- Links the tip of a bimetal strip to a trip lever: as the strip heats and rises, the hook lifts a peg on the lever.
- Datum: the strip's tip, on its underside and centreline; x forward, y up, z sideways.
- The strip is 6 mm wide and runs back from x = 0. The hook is fixed to its underside.
- The peg is 1.8 mm in diameter, lies along z from 1.7 to 3.3, and is centred at x 1.2, y −12.5.
- Cold, the hook must hang 0.7 mm below the peg. It then lifts the peg about 1 mm, while the peg drifts 0.4 mm forward.
- Beside the lever there is room only between z 1.7 and 3.5.
- The pull is about 1 N.
- Half a million a year; the strip gets hot, so no plastics.

The gap beside the lever is 1.8 mm wide, so a single wire of 1 mm does the job, centred 2.5 mm off the strip's centreline. It is stainless steel 304, which needs no plating before welding.

The wire is bent into a flat Z. The upper leg, 4 mm long, lies along the strip's underside and gives the weld its length. The middle drops 14.1 mm. The lower leg runs 3.6 mm forward under the peg and ends 1.1 mm past the peg's centre, so it still carries the peg after the 0.4 mm drift.

With the peg drifted forward, 1 N acts 2.9 mm from the middle leg, and the stress is 2.9 / 0.098, about 30 MPa. The hook therefore hardly flexes, and the strip's movement reaches the lever. Both bends have an inside radius of half the wire's diameter and lie in one plane.

The part in FreeCAD (millimetres):

```python
"""Draw hook.

The brief's datum, the strip's tip, lies here at x 43.5, y 62.6, z -2.5;
z = 0 is the middle plane of the wire.
"""

import math

import FreeCAD as App
import Part
from FreeCAD import Vector

PIVOT = (53, 47.3)
PEG = (-8.3, 2.8)
POST_R = 0.9
BIMETAL_Y = 62.6
HOOK_D = 1
HOOK_X = 42.2
HOOK_GAP = 0.7
HOOK_LOW = PIVOT[1] + PEG[1] - POST_R - HOOK_GAP - HOOK_D / 2
HOOK_HIGH = BIMETAL_Y - HOOK_D / 2

# centreline, with bends of radius HOOK_D
start = Vector(HOOK_X - 4, HOOK_HIGH, 0)
p1 = Vector(HOOK_X - HOOK_D, HOOK_HIGH, 0)
p2 = Vector(HOOK_X, HOOK_HIGH - HOOK_D, 0)
p3 = Vector(HOOK_X, HOOK_LOW + HOOK_D, 0)
p4 = Vector(HOOK_X + HOOK_D, HOOK_LOW, 0)
end = Vector(HOOK_X + 3.6, HOOK_LOW, 0)

s = HOOK_D * math.sqrt(0.5)
mid_high = Vector(HOOK_X - HOOK_D + s, HOOK_HIGH - HOOK_D + s, 0)
mid_low = Vector(HOOK_X + HOOK_D - s, HOOK_LOW + HOOK_D - s, 0)

path = Part.Wire([
    Part.LineSegment(start, p1).toShape(),
    Part.Arc(p1, mid_high, p2).toShape(),
    Part.LineSegment(p2, p3).toShape(),
    Part.Arc(p3, mid_low, p4).toShape(),
    Part.LineSegment(p4, end).toShape(),
])

profile = Part.Wire([Part.makeCircle(HOOK_D / 2, start, Vector(1, 0, 0))])
result = path.makePipeShell([profile], True, False)

Part.show(result)
```
